- Keeps dust out where a servo motor sticks out through a robot's plastic elbow cover.
- Motor body: a regular octagon, 98 mm across its flats.
- Cover: a round hole of about 109 mm, concentric with the motor, in a flat outer face that is clear to a diameter of 140 mm.
- The gap between motor and hole varies from about 1.5 mm at the corners to 5.5 mm at the flats.
- Motor and cover do not turn against each other, but the motor vibrates and gets warm.
- Fitted last, from outside, over the motor's free end; a fitter may have to replace it.
- 1,000 a year.

The gap is uneven and the parts do not move against each other, so a soft flat ring can close it. I cut it from 3 mm closed-cell foam with an adhesive back, on a steel-rule die. A moulded rubber lip would need its own mould for the same job.

The hole is an octagon like the motor, 97 mm across the flats. That is 1 mm less than the body, so the foam is squeezed on all eight sides. A round hole would either gape at the flats or bunch up at the corners.

Outside, the ring is 132 mm across. It overlaps the cover by about 11 mm all round for the adhesive, and stays on the flat part of the face. It slides over the motor's end, is turned to match the flats and pressed down. To replace it, the fitter peels it off.

CAD program (build123d, mm):

```python
"""Motor collar. It shuts the elbow cover round the J3 motor."""

from collections import namedtuple
from build123d import *

Servo = namedtuple("Servo", "frame corner length flange pilot pcd bolt shaft shoulder tip cap cap_length brake power_plug encoder_plug sockets")
MEDIUM_MOTOR = Servo(100, 130, 160, 10, 95, 115, 8, 16, 23, 44, 76, 28, 30, (14.4, 10.2), (16.6, 5.9), (32, 58))
MOTOR_COLLAR = 132
GASKET_T = 3

with BuildPart() as collar:
    with BuildSketch():
        Circle(MOTOR_COLLAR / 2)
        RegularPolygon(MEDIUM_MOTOR.frame / 2 - 1.5, 8, major_radius=False, rotation=22.5, mode=Mode.SUBTRACT)
    extrude(amount=GASKET_T)

result = collar.part
```
